Branch neutrals and earths need somewhere to land. Two of these bars share 36 neutral wires on an insulated aluminium plate; two more share 36 earth wires on the back of the steel box. Same part in all four places, 12,000 a year.

Each bar sits flat on its seat. It is held by two 1/4-20 fixings, 218 mm apart, which stand 23.4 mm above the seat at the box and need 5.6 mm for a nut. On the neutral plate the fixings lie 10 mm from the plate's edge, and the plate is 244 mm long.

Wires are 14 to 4 AWG, the largest 5.9 mm over its strands, and come in from the side, square to the bar. Each must be clamped singly with a hexagon key from the front. Up to 20 A a wire, indoors.

Thirty-six wires on two bars means 18 ways each, and all of them must fit between fixings 218 mm apart. An 11 mm pitch does it: the outer ways are 187 mm apart, clear of both fixing holes.

The section is constant, so the bar is sawn from 14 x 16 mm 6061-T6, drilled and tapped, then tinned. No die is needed. At 238 mm it stays within the plate.

Each way is a 7 mm cross hole, which passes a 4 AWG wire and leaves 4 mm of metal to the next. Its axis is only 5.5 mm above the foot. The 2 mm floor is thin, and the seat does not relieve it: the screw pushes the floor down and pulls the thread up with the same force, so the bar itself carries the thrust. At 5.1 N m, usual for the screw's 1/8 in key, that is 5.1 / (0.2 x 0.00635) = 4,000 N. The floor thickens beside its middle, to 3.05 mm at 2.5 mm out. With only half the bar's width bearing, and a yield of 276 MPa, it gives way at 2 x 276 x 7 / 4 x (2² + 3.05²) / 2.5 = 5,100 N, so it holds. The low axis leaves 7 mm of thread above the wire for a 1/4-28 set screw, and 16 mm of height still lets a nut go fully onto the fixing.

CAD program (CadQuery, mm):

```python
"""Terminal bar. Ways for 14 to 4 AWG, each under a set screw. Two bars give each of the 36 poles a neutral way, and two an earth way."""

import cadquery as cq

UN14_28 = (6.35, 0.907)
WAYS, WAY_PITCH, WAY_BAR, WAY_FIXING, WAY_D, WAY_Z = 18, 11, (14, 238, 16), 218, 7, 5.5
ON_FLOOR = (True, True, False)

ways = (
    cq.Workplane("YZ", origin=(0, 0, WAY_Z))
    .rarray(WAY_PITCH, 1, WAYS, 1)
    .circle(WAY_D / 2)
    .extrude(WAY_BAR[0], both=True)
)

bar = (
    cq.Workplane("XY")
    .box(*WAY_BAR, centered=ON_FLOOR)
    .cut(ways)
    .faces(">Z")
    .workplane(origin=(0, 0, 0))
    .rarray(1, WAY_PITCH, 1, WAYS)
    .hole(UN14_28[0], WAY_BAR[2] - WAY_Z)
    .faces(">Z")
    .workplane(origin=(0, 0, 0))
    .rarray(1, WAY_FIXING, 1, 2)
    .hole(WAY_D)
)

result = bar
```
